- Hand bar of a bench press. It slides through a hub to give a short or a long arm.
- Datum: the hub's axis, 225 mm above the bench.
- The hub is 30 mm across, with a 12.9 mm cross hole; an M6 stud clamps the bar there.
- A screw-on cap at each end stops the bar at the hub: 16 mm across, 18 mm long, threaded M8 × 1 for 12.5 mm, with a rim that overlaps the bar by 1 mm.
- Torque at the hub: 150 N m with no lasting bend, from a hand centred 40 mm from the end pulling no more than 700 N.
- Above 220 N m the gear teeth are at risk, so the bar must bend first.
- Centred, it must turn fully round above the bench.
- Gripped by oily hands; 4,000 a year.

The bar must be strong, yet give way in time. I take 12.7 mm bright bar of 42CrMo4, toughened as sold, which yields at about 900 MPa. Its section modulus is 201 mm³, so it bends at 181 N m at the hub's mouth, or about 193 N m at the axis. That lies between the two limits. Hardening it further would put the teeth at risk.

The bar is 286 mm between shoulders, 320 mm over its caps. Slid right out, the hand works at 247 mm and 150 N m takes 607 N. Centred, it reaches 160 mm and clears the bench.

Both ends are turned to M8 × 1 studs 9.5 mm long, with a 2 mm relief so that the caps seat on the shoulders. Chrome protects it from hands and from sliding in the hub.

CAD program (CadQuery, mm):

```python
"""Lever."""

import cadquery as cq

M8 = 8
LEVER_D = 12.7
LEVER_L = 286
STUD_L, STUD_END, RELIEF_D, RELIEF_W = 9.5, 0.8, 6.5, 2

end = LEVER_L / 2
lever = (
    cq.Workplane("XZ")
    .polyline([
        (0, 0), (LEVER_D / 2, 0), (LEVER_D / 2, end), (RELIEF_D / 2, end), (RELIEF_D / 2, end + RELIEF_W), (M8 / 2, end + RELIEF_W),
        (M8 / 2, end + STUD_L - STUD_END), (M8 / 2 - STUD_END, end + STUD_L), (0, end + STUD_L),
    ])
    .close()
    .revolve(360, (0, 0, 0), (0, 1, 0))
    .mirror("XY", union=True)
)

result = lever
```
